- Purpose: joins the two hinge rods of a folding chair, one under the seat and one in the back, and spaces the sticks strung on them.
- Datum: axis of the seat hinge rod. The back hinge rod lies 105 mm away. Both are 6 mm and gently curved.
- Room between 25 mm sticks, measured along the rods: 22.5 mm on the seat hinge rod, 26.7 mm on the back hinge rod. It narrows toward the upper edges, as the sticks stand 3° to the link.
- On the back hinge rod, free play over seven such spaces must stay below 21 mm, or a neighbouring prop can slide off its support.
- Pull between the rods: up to 2,000 N on one link.
- It twists about 4.5° on the rods during folding.
- Outdoors, with swelling and drying.
- Quantity: 2,200 a year.

A parallel link can't serve both rods: one wide enough for the back row would not enter the 22.5 mm space at the seat. The link therefore tapers, from 24.2 mm on the back hinge rod to 18 mm on the seat hinge rod. At the back that leaves 2.5 mm a space, 17 mm over seven, below the 21 mm limit.

Acacia, 38 mm deep, with the grain from hole to hole, takes the pull. Each hole is 20 mm from its end, which leaves 16 mm of wood beyond it. At the thin end, 2,000 N shears two planes of about 16 × 17.4 mm: 3.6 MPa, which is low for this wood.

The 8 mm holes just allow the 4.5° twist through the thick end, without adding more slack than that.

Blanks are sawn and drilled, and the flanks are then tapered on the router, which suits 2,200 identical pieces. The long edges get a 2 mm radius, and the link is oiled.

The part in CadQuery (millimetres):

```python
"""Link."""

import cadquery as cq

DEPTH = 38
LINK_THICK = 18             # on the seat hinge rod
LINK_REAR = 24.2            # on the back hinge rod and behind it, where the sticks stand wider apart
EASE = 2                    # radius of the long edges
END = 20                    # hole to a square end
LINK_SPAN = 105
LINK_HOLE = 8               # 2 mm over the rod for the twist in folding, and no more, so that the chair settles less
LINK_NOSE = LINK_THICK - (LINK_REAR - LINK_THICK) * END / LINK_SPAN
LINK_FLANK = [(LINK_SPAN + END, LINK_REAR / 2), (LINK_SPAN, LINK_REAR / 2), (-END, LINK_NOSE / 2)]

holes = (
    cq.Workplane("XZ")
    .pushPoints([(0, 0), (LINK_SPAN, 0)])
    .circle(LINK_HOLE / 2)
    .extrude(LINK_REAR, both=True)
)

result = (
    cq.Workplane("XY")
    .polyline(LINK_FLANK + [(x, -y) for x, y in reversed(LINK_FLANK)])
    .close()
    .extrude(DEPTH / 2, both=True)
    .faces("|Z")
    .edges("not |Y")
    .fillet(EASE)
    .cut(holes)
)
```
